In a car charging connector, this contact joins one 2.5 mm² core to a 6 mm pin. Datum: the plastic housing's shoulder that stops it from moving forward; z toward the car.

- It carries 16 A, in air up to 40 °C.
- The housing's bore is 9.4 mm at the shoulder and 8.7 mm at its front end, z 33.4. The pin enters there through a 6.7 mm opening.
- Behind the shoulder there is a pocket 10.7 mm across and 2 mm deep. A rubber sheet with a 5.8 mm hole follows, squeezed to 1.5 mm, then a retainer with a 4.7 mm bore that ends at z -10.
- The earth contact's mouth is at z 33. This one must meet its pin 2 mm later.
- Five such contacts and two small ones must push home with under 100 N.
- The core is joined without solder.
- 80,000 a year.

The contact must press on the pin without help from the plastic, so its front is a tube slit into four fingers. They close to 5.7 mm, and a 6 mm pin spreads each by 0.15 mm.

The slits are 19 mm long, which keeps the fingers soft. I estimate 4 N a finger, to be tested. With a friction of 0.2 that makes 4 x 4 x 0.2 = 3.2 N a contact. The slit tube has about 16 mm² of metal, so it carries 1 A/mm².

The mouth stands at z 31, 2 mm behind earth's. A 10.5 mm collar fills the pocket and takes the pull. After it, a 6 mm shank stretches the rubber's hole by 0.2 mm and seals, and its end passes the push to the retainer. The 4.4 mm barrel is crimped on the core, in a bore 2.4 mm wide and 6 mm deep.

It is turned from CuZn35Pb2, a close relative of brass C360 that crimps better, drilled and slit, then silver-plated for low contact resistance.

The part in CadQuery (millimetres):

```python
"""Power socket. The housing's shoulder, from which the brief measures, is at z = -4 here."""

import cadquery as cq

COLLAR_Z = -4
SEAL_Z = -6
RETAINER_Z = -7.5
BARREL_Z = -14
CUP_L = 6
POWER_SOCKET = dict(mouth=27, grip=5.7, relief=6.3, depth=21, drilled=21.5, slit=19, kerf=0.8, finger=8, body=8.6, collar=10.5, shank=6, barrel=4.4, core=2.4)


def turned(profile):
    """A body about z from (r, z) corners."""
    return cq.Workplane("XZ").polyline(profile).close().revolve(360, (0, 0, 0), (0, 1, 0))


def socket_profile(s):
    """Outside of a socket from mouth to barrel, as (diameter, z)."""
    root = s["mouth"] - s["slit"] - 1
    return [(s["finger"], s["mouth"]), (s["finger"], root), (s["body"], root - 1), (s["body"], COLLAR_Z), (s["collar"], COLLAR_Z), (s["collar"], SEAL_Z),
            (s["shank"], SEAL_Z), (s["shank"], RETAINER_Z), (s["barrel"], RETAINER_Z), (s["barrel"], BARREL_Z)]


def socket_bore(s):
    """Lead-in, contact land and relief, as (diameter, z)."""
    return [(d, s["mouth"] - z) for d, z in ((s["relief"] + 0.3, 0), (s["grip"], 0.8), (s["grip"], 3), (s["relief"], 4), (s["relief"], s["depth"]), (s["grip"], s["depth"]))]


s = POWER_SOCKET

end = s["mouth"] - s["drilled"]
hollows = [(s["core"], BARREL_Z), (s["core"], BARREL_Z + CUP_L), (0, BARREL_Z + CUP_L + 0.3 * s["core"]), (0, end - 0.3 * s["grip"]), (s["grip"], end)]
contact = turned([(d / 2, z) for d, z in socket_profile(s) + hollows + socket_bore(s)[::-1]])
for angle in (0, 90):
    slit = cq.Workplane("XY").box(s["collar"], s["kerf"], 2 * s["slit"])
    contact = contact.cut(slit.rotate((0, 0, 0), (0, 0, 1), angle).translate((0, 0, s["mouth"])))

result = contact
```
